- Job: join a load wire, 14 to 8 AWG, to the clip at one end of a 30 A, 600 V fuse. The electrician tightens the wire from the front.
- Datum: the clip's screw axis, where it meets the insulating deck's face. "Out" is toward the wire.
- Clip: foot 11 mm wide, seated 3 mm above the deck and held by an M5 screw from the front. It must not turn. Its end tab reaches 12.5 mm out; the fuse's cap passes 9.5 mm above the deck.
- Deck: moulded, so it must not lie in the grip of the clip's joint. It has a 10 mm pocket, 5 mm deep, at the datum, a 5.5 mm hole 20 mm out, and two low ribs 18.3 mm apart.
- The box wall is 65 mm out, and the wire needs 38 mm of that to bend.
- Phases are at 50 mm pitch; 25 mm through air is required between lugs.
- 3,000 a year.

Wire clamp, clip seat and current path can share one constant section. Slices 18 mm wide are sawn from 6061-T6 bar of that profile, then drilled, tapped and tin-plated. At 50 mm pitch that width leaves 32 mm between phases.

- **Seat:** 3 mm thick, with a 6.4 mm hole for a clinch nut. Clip, lug and nut clamp metal to metal, and the nut hangs free in the deck's pocket. Beside the hole, 11.6 x 3 = 35 mm² carries 30 A at under 1 A/mm².
- **Rib:** its face is 0.2 mm from the clip's edge and keeps the clip square. At 6 mm high it passes under the fuse's cap.
- **Body:** 13 mm long, starting 1 mm beyond the clip's tab and ending 26.5 mm out, so the wire keeps its bending room. An M6 screw from the front presses the wire into an 8 mm bore.
- **Fixing:** an M5 thread from below, 8.5 mm deep, stops short of the bore.
- **Finish:** tin plating all over, at least 8 µm thick, put on after tapping and before the nut is pressed in. Bare aluminium grows an oxide film, and its joints with the copper wire and the clip can overheat.

CAD program (CadQuery, mm):

```python
"""Lug. Mechanical lug for 14 to 2 AWG; the gutter has bending room for 8 AWG, ample for 30 A. A rib squares the clip; a screw from below fixes it. Tin-plated all over after tapping."""

import cadquery as cq

WIRE_BORE = 8
CLINCH_M5 = 6.4
STRAP_T = 3
CLIP_W = 11
LUG_W, LUG_H, LUG_SCREW, LUG_BORE_Z, LUG_THREAD = 18, 29.5, -20, 17, 8.5
GAP = 0.2


def lug_section():
    rib, body = CLIP_W / 2 + GAP, LUG_SCREW + 6.5
    return [(rib + 2.5, 0), (rib + 2.5, 6), (rib, 6), (rib, STRAP_T), (body, STRAP_T), (body, LUG_H), (body - 13, LUG_H), (body - 13, 0)]


result = (
    cq.Workplane("XZ")
    .polyline(lug_section())
    .close()
    .extrude(LUG_W / 2, both=True)
    .faces("<X")
    .workplane(origin=(0, 0, LUG_BORE_Z))
    .hole(WIRE_BORE, 14)
    .faces(">Z")
    .workplane(origin=(LUG_SCREW, 0, 0))
    .hole(6, LUG_H - LUG_BORE_Z)
    .faces("<Z")
    .workplane(origin=(LUG_SCREW, 0, 0))
    .cboreHole(4.2, 5, LUG_THREAD, LUG_THREAD + 1.5)
    .faces("<Z")
    .workplane(origin=(0, 0, 0))
    .hole(CLINCH_M5)
)
```
